Towels hang on this crosspiece of an electric towel rail, and a heating cable inside warms it. Each rail has ten, so 100,000 are needed a year.

- Spans two stainless 304 uprights whose facing sides are 444 mm apart and 1.2 mm thick.
- Enters an opening in each, 40.3 mm high and 10.3 mm deep, with 1.65 mm corner radii.
- A 4 mm cable with a silicone jacket is pulled through it and over its ends. The cable starts to bend 6 mm beyond each upright's facing side; nothing may obstruct it there.
- One bar in ten also takes a silicone sensor holder, 22 mm high and moulded to suit the bore.
- Carries 100 N of wet towels anywhere along it.
- Damp air, inside and out; up to about 110 °C under dry towels.

At 100,000 a year the bar should be little more than a saw cut. I take flat stainless tube, 40 x 10 mm, which leaves 0.15 mm a side in the openings. Stainless 304 matches the uprights for welding and stands damp air in its unpainted bore.

With 100 N at the middle, the moment is 100 x 444 / 4 = 11.1 N m. Standing on edge, the tube sees 17 MPa, so strength leaves the wall free. I choose 0.8 mm, which keeps the bar light and is close enough to the upright's 1.2 mm to weld evenly.

The length is 450 mm. Each end then stands 3 mm into its upright: 1.8 mm past the wall, and 3 mm short of the cable's bend. The full 38.4 x 8.4 mm bore stays open.

The inner edge at both ends is rounded by 0.3 mm, because the cable's jacket is dragged over it.

CAD program (CadQuery, mm):

```python
"""Bar."""

import cadquery as cq

WIDTH = 520
UPRIGHT_W = 38
BAR_H, BAR_D, BAR_R = 40, 10, 1.5
BAR_WALL = 0.8
BAR_IN = 3
BAR_END_R = 0.3  # the bore's edge, over which the heater runs
BAR_L = WIDTH - 2 * UPRIGHT_W + 2 * BAR_IN


def tube(w, h, wall, r, length):
    bore = (
        cq.Workplane("XY")
        .box(length, w - 2 * wall, h - 2 * wall)
        .edges("|X")
        .fillet(r - wall)
    )
    return cq.Workplane("XY").box(length, w, h).edges("|X").fillet(r).cut(bore)


# the box reaches to the middle of the wall, so it holds the bore's edges only
bore_edges = cq.selectors.BoxSelector(
    (-BAR_L, -(BAR_D - BAR_WALL) / 2, -(BAR_H - BAR_WALL) / 2),
    (BAR_L, (BAR_D - BAR_WALL) / 2, (BAR_H - BAR_WALL) / 2),
    boundingbox=True,
)

bar = (
    tube(BAR_D, BAR_H, BAR_WALL, BAR_R, BAR_L)
    .faces("<X or >X")
    .edges(bore_edges)
    .fillet(BAR_END_R)
)

result = bar
```
